Inside a welded robot frame, one lengthwise rail carries the edge of the electronics board and the lower half of a drive motor's mount.

The datum is the rail's middle, with x along it toward the robot's working end, y outward and z up.
- It fits between two end rails of 25.4 mm square 6061 tube, 599.2 mm apart, and is level with them.
- A 12 mm plywood board lies on its top face, held by vertical M6 bolts at x = -190 and 232.
- A 16 mm thick motor mount lies on its outer face, held by M6 bolts along y at x = -29 and -11, at mid-height.
- Each of the motor mount's bolts may pull 8 kN when tightened, and all bolts must stay tight.
- The motor pushes 150 N lengthwise; the board presses down with 200 N in a bump.
- One is needed a year.

The loads in use are light. The bolts are the real problem: 8 kN across a hollow tube would draw its walls together, and the joint would go slack.

I keep 25.4 mm square 6061-T6 tube with 1.6 mm walls, which welds to the end rails, and saw it square to 599.2 mm. Each bolt gets a crush sleeve, welded in: 10 mm across at the board, 13 mm at the motor mount. So every bolt line has a 10.2 or 13.2 mm hole in one wall, to let the sleeve in, and a 6.6 mm hole in the opposite wall, against which the sleeve stops.

The large holes face the board and the motor mount, whose flat faces then bear on the sleeves' dressed ends. At the motor mount the bolts are 18 mm apart, which leaves 4.8 mm of wall between the large holes. All holes are drilled in a jig before welding.

At the motor mount 10 mm sleeves would be too thin. Bored 6.6 mm, each has 44 mm² of section, so 8 kN would put 180 MPa on it, while welding leaves 6061 a yield of only about 110 MPa: the sleeves would squash and the bolts lose their pull. At 13 mm the stress is 81 MPa. I ask the sleeves' designer for these two, 13 mm across, bored 6.6 mm and 23.8 mm long.

The heads of the motor mount's bolts lie on the wall with the small holes. A bare button head, 10.5 mm across, would press that wall with 153 MPa, so a 12 mm washer goes under each head and brings it down to 101 MPa. The 55 mm bolts are long enough for it.

The part in CadQuery (millimetres):

```python
"""Far lower inner rail."""

import cadquery as cq

TUBE = 25.4
WALL = 1.6
M6_HOLE = 6.6
SLEEVE_D = 10
MOUNT_SLEEVE_D = 13  # the motor mount's bolts pull 8 kN, which would squash the thinner sleeves
FRAME_L = 650
SADDLE_BOLTS_X = (-29, -11)
BOARD_BOLT_X = (-190, 232)


def sleeved(rail, plane, spots, sleeve_d=SLEEVE_D):
    """A bolt hole through both walls, opened on one side to let a crush sleeve in."""
    return rail.copyWorkplane(plane).pushPoints(spots).cboreHole(M6_HOLE, sleeve_d + 0.2, 2 * WALL)


INSIDE_L = FRAME_L - 2 * TUBE

part = (
    cq.Workplane("YZ")
    .rect(TUBE, TUBE)
    .rect(TUBE - 2 * WALL, TUBE - 2 * WALL)
    .extrude(INSIDE_L / 2, both=True)
)
part = sleeved(part, cq.Workplane("ZX", origin=(0, TUBE / 2, 0)), [(0, x) for x in SADDLE_BOLTS_X], MOUNT_SLEEVE_D)
part = sleeved(part, cq.Workplane("XY", origin=(0, 0, TUBE / 2)), [(x, 0) for x in BOARD_BOLT_X])

result = part
```
